Two wire bundles leave a robot hand's hollow neck through a notch, and need a block there that guides and grips them. One bundle is 3.9 mm across, the other 2.7 mm; both are soft silicone wire.

Measure x outward from the neck's axis and z up from the hand's datum. The notch is 10.2 mm wide, has its floor at z = 15 and is open above. The neck's wall runs from radius 22 to 30 mm. The palm's underside lies at z = 24; stay below it. A coupling ring with a 64.5 mm bore slides up to z = 16.5 whenever the hand is changed, and must not touch the block.

There is no load beyond the wires' own stiffness. Dry lab, 20 a year.

At 20 a year no mould pays, and the block has small holes close together, so it is printed in tough resin with the holes upright, which keeps them round.

It is 10 mm wide for the 10.2 mm notch and ends at z = 23.8, just under the palm. With 0.1 mm of play on each side it would slide out, so it is bonded to the notch's floor and sides with epoxy. Radially it runs from 22.5 to 31.5 mm: 9 mm of length to hold the wires. Its outer vertical edges are rounded by 0.5 mm, so its furthest point lies at a radius of about 31.8 mm, and the ring, at 32.25 mm, passes.

The two holes have the bundles' own diameters, so they guide the wires but don't squeeze them, and alone they wouldn't surely grip. A dab of silicone sealant therefore goes into each hole once the wires are through: it fills the gaps between them, and bonds them to the resin. The holes lie side by side at z = 18.5, at 2.2 mm and −2.4 mm from the middle. That leaves 1.3 mm of resin between them and at least 0.85 mm beside them. Soft silicone tears from a nick, and a sharp mouth could cut one where the wires bend, so all four mouths are rounded by 0.3 mm. On the outer face the larger hole's round ends 0.05 mm short of the block's rounded edge, so there is no room for a bigger one.

CAD program (build123d, mm):

```python
"""Wrist grommet. Fills its notch in the neck, and guides the two wire bundles that leave through it.
A dab of silicone sealant in each hole grips them."""

import math
from collections import namedtuple
from build123d import *

X = Vector(1, 0, 0)
PITCH = {2: 0.4, 2.5: 0.45, 3: 0.5, 4: 0.7}
FEED_Z = 15
FEED_W = 10
FEED_L = 9
FEED_FACE = 31.5
FEED_WAYS = {"motor supply": (2.2, 18.5, 3.9), "arm bus": (-2.4, 18.5, 2.7)}  # place across it, height, diameter
FEED_ROUND = 0.3  # of the holes' mouths, where the soft wires bend
BOTTOM_Z = 24
PLAY = 0.2


def outline(plane, corners):
    """A sketch through corners (u, v) or (u, v, radius)."""
    points, runs = [Vector(*c[:2]) for c in corners], []
    for k, corner in enumerate(corners):
        here, radius = points[k], corner[2] if len(corner) > 2 else 0
        back, on = (points[k - 1] - here).normalized(), (points[(k + 1) % len(points)] - here).normalized()
        half = math.radians(back.get_angle(on)) / 2
        reach = radius / math.tan(half)
        runs.append([here + back * reach, here + (back + on).normalized() * (radius / math.sin(half) - radius), here + on * reach] if radius else [here])
    with BuildSketch(plane) as sketch:
        with BuildLine():
            for k, run in enumerate(runs):
                if (run[0] - runs[k - 1][-1]).length > 1e-6:
                    Line(runs[k - 1][-1], run[0])
                if len(run) == 3:
                    ThreePointArc(*run)
        make_face()
    return sketch.sketch


def block(xs, ys, zs, mode=Mode.ADD):
    with Locations([(sum(xs) / 2, sum(ys) / 2, sum(zs) / 2)]):
        Box(*(abs(b - a) for a, b in (xs, ys, zs)), mode=mode)


Bore = namedtuple("Bore", "kind d at along depth blind mouth", defaults=(False, 0))


def bore_section(b):
    """Corners (radius, depth) of a hole. Below a blind thread the tap drill goes on for three pitches."""
    r, lead = b.d / 2, (b.mouth - b.d) / 2
    wall = ([(r + lead, 0), (r, lead)] if b.mouth else [(r, 0)]) + [(r, b.depth)]
    if b.blind and b.kind == "tap":
        wall += [(r - PITCH[b.d] / 2, b.depth), (r - PITCH[b.d] / 2, b.depth + 3 * PITCH[b.d])]
    return [(0, 0), *wall, (0, wall[-1][1] + wall[-1][0] * math.tan(math.radians(20)) * b.blind)]


def bores(holes):
    for b in holes:
        mouth = Plane(b.at, z_dir=b.along)
        revolve(outline(Plane(b.at, x_dir=mouth.x_dir, z_dir=-mouth.y_dir), bore_section(b)), Axis(b.at, b.along), mode=Mode.SUBTRACT)


with BuildPart() as grommet:
    block((FEED_FACE - FEED_L, FEED_FACE), (-FEED_W / 2, FEED_W / 2), (FEED_Z, BOTTOM_Z - PLAY))
    fillet(grommet.faces().sort_by(Axis.X)[-1].edges().filter_by(Axis.Z), 0.5)
    bores([Bore("drill", d, (FEED_FACE, y, z), -X, FEED_L) for y, z, d in FEED_WAYS.values()])
    fillet([e for f in grommet.faces().filter_by(Axis.X) for w in f.inner_wires() for e in w.edges()], FEED_ROUND)

result = grommet.part
```
